A drone's camera hangs in a ball with its tilt motor on the left only, so the roll motor would have to hold the lopsided weight all the time. This piece closes the ball's right side and balances it.

Distances are in mm to the right of the ball's centre, along the tilt axis.
- It must bring 1,700 g·mm about the centre, within 100.
- The housing ends in a flat face at 24, with a round opening of 38 diameter.
- The outside completes a ball of radius 32.5.
- The camera inside reaches out to 19 and must stay clear.
- It is fitted last and must come off for service. The ball is small and is seen from all sides, so no screw heads outside.
- Outdoor use. 200 a year.

The room is fixed, so density decides the material. Aluminium in the same shape would give only about 540 g·mm. Brass C360 gives the moment and turns easily.

The domed part, from 24 to 32.5 mm, weighs 57 g with its centre at 26.9 mm: 1,540 g·mm. A spigot 37.6 mm across reaches 3 mm into the opening with 0.2 mm of play all round, and stops 2 mm short of the camera. Left solid, it would take the total to about 2,180 g·mm, so it is bored out to 33 mm. The remaining ring adds 146 g·mm, and the whole piece gives about 1,690.

The spigot is turned first. The piece is then held by it in soft jaws for the dome, so the outside runs true to the joint. A bead of silicone holds and seals it and peels off for service. The dome is painted.

CAD program (FreeCAD, mm):

```python
"""Camera cheek; z runs to the right along the tilt axis, from the ball's centre."""

import FreeCAD as App
import Part
from FreeCAD import Vector

BREAK = 0.5  # lead-ins and broken edges
BALL_R = 32.5
CHEEK_X = 24
CHEEK_OPEN = 38
CHEEK_SPIGOT = 3
CHEEK_BORE = 33

CHEEK_R = CHEEK_OPEN / 2 - 0.2
SPIGOT_END = CHEEK_X - CHEEK_SPIGOT

cap = Part.makeSphere(BALL_R).common(
    Part.makeBox(2 * BALL_R, 2 * BALL_R, BALL_R, Vector(-BALL_R, -BALL_R, CHEEK_X))
)
lead_in = Part.makeCone(CHEEK_R - BREAK, CHEEK_R, BREAK, Vector(0, 0, SPIGOT_END))
spigot = Part.makeCylinder(CHEEK_R, CHEEK_SPIGOT - BREAK, Vector(0, 0, SPIGOT_END + BREAK))
bore = Part.makeCylinder(CHEEK_BORE / 2, CHEEK_X)

cheek = cap.multiFuse([spigot, lead_in]).removeSplitter()
cheek = cheek.cut(bore).removeSplitter()

result = cheek
Part.show(result)
```
